- Joins a switch lever outside a sheet-metal cover to a fork inside it. The two swing 52° together on this part, worked by hookstick.
- Stack, measured from the lever's outer face: lever 0 to 3 mm (bore 10); disc spring 3 to 3.7 mm (bore 10.2); cover 3.7 to 5.2 mm (bore 10.6); pivot plate 5.2 to 7.7 mm (bore 10); bronze washer 7.7 to 10.2 mm (bore 10.5); fork 10.2 to 13.2 mm (bore 8).
- Held 0.7 mm high, the disc spring gives the 250 N that keeps the lever where it is left.
- The pivot plate is the bearing; the thin cover must take no side load.
- Worst side load is 1.1 kN, when a 200 N pull 87 mm out is stopped 16 mm from the axis.
- Two 8 mm screw heads stand on the lever, 16 mm from the axis.
- It must never work loose. Indoors, greased.
- 1,500 a year.

The length of this pivot sets a spring force, so it has a hard shoulder. The shoulder is 10.2 mm long and seats on the fork. Riveting therefore can't squeeze the stack, and the disc spring stays 0.7 mm high.

The shoulder is 9.8 mm in diameter, which leaves 0.2 mm of play in the pivot plate and 0.8 mm in the cover, so the plate takes the side load. The pressure there is 1,100 N / (9.8 x 2.5 mm) = 45 MPa.

A riveted tail can't unscrew as the lever swings to and fro. It is 7.9 mm in diameter and passes through the 3 mm fork. A further 4.6 mm of blank holds the metal for a closed head 12 mm across and 2 mm high. C10C is soft enough to upset cold.

The outer head is 20 mm across, which leaves 2 mm to the screw heads. At 1,500 a year the blank is turned, with no heading tools to pay for.

The model, in CadQuery:

```python
"""Pivot rivet."""

import cadquery as cq

SHEET = 1.5
PLATE = 3
PLAY = 0.2
PIVOT_D = 10
TAIL_D = 8
TAIL_AF = 6
SPACER = 5
DISC_H = 0.7  # the DIN 2093 disc spring under the lever, 1.15 high when free: 250 N
PIVOT_RIVET = (20, 2, 1, PLATE + DISC_H + SHEET + SPACER, PLATE)  # head, its height and edge radius, shoulder, grip


def rivet(head_d, head_h, crown, shoulder, grip, blank, upset=2, flats=False):
    """A shoulder rivet below its head, as set, or as a blank with a straight tail of the same volume."""
    p = cq.Workplane("XY").circle(head_d / 2).extrude(head_h).faces(">Z").edges().fillet(crown)
    if shoulder:
        p = p.union(cq.Workplane("XY").circle((PIVOT_D - PLAY) / 2).extrude(-shoulder))
    tail = cq.Sketch().circle((TAIL_D - 0.1) / 2)
    if flats:
        tail = tail.rect(2 * TAIL_D, TAIL_AF - 0.1, mode="i")
    formed = cq.Workplane("XY", origin=(0, 0, -shoulder - grip)).circle(6).extrude(-upset)
    extra = round(formed.val().Volume() / tail.val().Area(), 1) if blank else 0
    p = p.union(cq.Workplane("XY").placeSketch(tail).extrude(-shoulder - grip - extra))
    if not blank:
        p = p.union(formed)
    return p


blank = False

result = rivet(*PIVOT_RIVET, blank)
```
